This part couples a gearmotor's shaft to a robot's tool flange. It also clamps the encoder ring, and through it the bearing's inner ring, onto the flange's shaft.

All distances are forward from the encoder ring's rear face.

1. Encoder ring: bore 35 mm, hub Ø41.
2. Tool flange: its hollow shaft ends at 0.2 mm. Its bore is Ø21, with its floor at 20 mm. One M5 × 16 screw comes through the floor from the front; its thread reaches from 19 to 12.3 mm. Two 3 mm dowels stand in the shaft's end, 14 mm each side of the axis.
3. Motor shaft: Ø12, its end at 10.5 mm, with a 4 mm wide key 1.5 mm high, which runs from 5.5 mm behind the datum to 8.5 mm.
4. A fixed motor plate lies 5.5 mm behind the datum.
5. Torque: 8.4 N m driving, 12.5 N m when the brake holds. There must be no play in either direction.
6. Quantity: 200 a year.

The key sets the material. At 12.5 N m it presses with 12.5 / 0.006 = 2,080 N on about 1.5 × 12.5 mm, or 111 MPa, again and again in both directions. Aluminium would wear there, so the hub is 42CrMo4: turned, drilled, its keyway spark-eroded, and blackened. The keyway ends blind, 2 mm short of the bore's floor, with no groove for a slotting tool to run out into.

A Ø41 flange presses on the encoder ring. It is 4 mm thick and leaves 1.5 mm to the motor plate. The tool flange's shaft stops 0.2 mm short, so the screw's force goes through ring and bearing.

A Ø21 spigot, 19 mm long, centres the hub in the tool flange. Its solid tip has 7.5 mm of M5 thread. Behind that is the shaft's bore, which ends 1 mm beyond the shaft.

The bore is 12.06 mm, so the hub slips on without force on the gearmotor's bearings, and retaining compound takes out the play. The two dowels pass the torque on at 446 N each, 63 MPa in shear. Their holes in the hub are 3.04 mm, so that it slips over both. Dry, they would leave 0.04 mm of play, or 0.16°, once the torque overcomes the screw's grip, so retaining compound fills these two holes as well. It is put into them before the hub goes on: the dowels then push the surplus out at the rear, away from the bearing. Once cured, it bears 446 N on about 3 × 4 mm, or 37 MPa, which a film 0.02 mm thick between steel walls can take in compression.

The model, in OpenSCAD:

```openscad
// Axis 6 drive hub. It lies along y, with forward toward -y; the encoder ring's rear face is at y = -33.5, and y = 0 is the robot's axis 5.

$fn = 96;
eps = 0.01;

PLAY = 0.04;  // on the diameter: taken off a spigot, or added to a dowel's slip hole
GLUE = 0.06;
LEAD_IN = 0.5;
KEY_WIDTH = 4;  // DIN 6885, for a 12 mm shaft
KEY_DEPTH = 1.8;  // in the hub

MOTOR_6_SHAFT = 12;
MOTOR_6_SHAFT_LENGTH = 20;
SCALE_H = 9.5;
SCALE_HUB_R = 20.5;
BEARING_6_Y = -43;
PLATE_6_Y = -24;
HUB_6_T = 4;
HUB_6_SPIGOT = [10.5, 19];  // radius, length
HUB_6_DOWEL = 14;
HUB_6_KEYWAY = 13.5;

HUB_6_Y = BEARING_6_Y + SCALE_H;
FLANGE_SCREW_D = 5;
HUB_6_DOWEL_D = 3;

spigot = HUB_6_SPIGOT[0] - PLAY / 2;
tip = HUB_6_Y - HUB_6_SPIGOT[1];
bore = (MOTOR_6_SHAFT + GLUE) / 2;
face = HUB_6_Y + HUB_6_T;
floor_y = PLATE_6_Y - MOTOR_6_SHAFT_LENGTH - 1;

// A round hole along y, between two levels; at holds x and z.
module hole(start, end, d, at = [0, 0]) {
    translate([at[0], start - eps, at[1]])
        rotate([-90, 0, 0])
            cylinder(d = d, h = end - start + 2 * eps);
}

module drive_hub_profile() {
    polygon([
        [0, tip],
        [spigot - LEAD_IN, tip],
        [spigot, tip + LEAD_IN],
        [spigot, HUB_6_Y],
        [SCALE_HUB_R, HUB_6_Y],
        [SCALE_HUB_R, face],
        [bore + LEAD_IN, face],
        [bore, face - LEAD_IN],
        [bore, floor_y],
        [0, floor_y]
    ]);
}

module drive_hub_blank() {
    difference() {
        rotate([-90, 0, 0])
            rotate_extrude()
                drive_hub_profile();
        hole(tip, floor_y, FLANGE_SCREW_D);
        for (x = [HUB_6_DOWEL, -HUB_6_DOWEL])
            hole(HUB_6_Y, face, HUB_6_DOWEL_D + PLAY, [x, 0]);
    }
}

// The keyway, on the +z side of the bore.
module keyway() {
    width = KEY_WIDTH + GLUE;
    translate([-width / 2, face - HUB_6_KEYWAY, MOTOR_6_SHAFT / 2 - 1])
        cube([width, HUB_6_KEYWAY + eps, KEY_DEPTH + 1]);
}

// it clamps scale ring and bearing; it is keyed on the shaft, and retaining compound takes out the play there and round the dowels
difference() {
    drive_hub_blank();
    keyway();
}
```
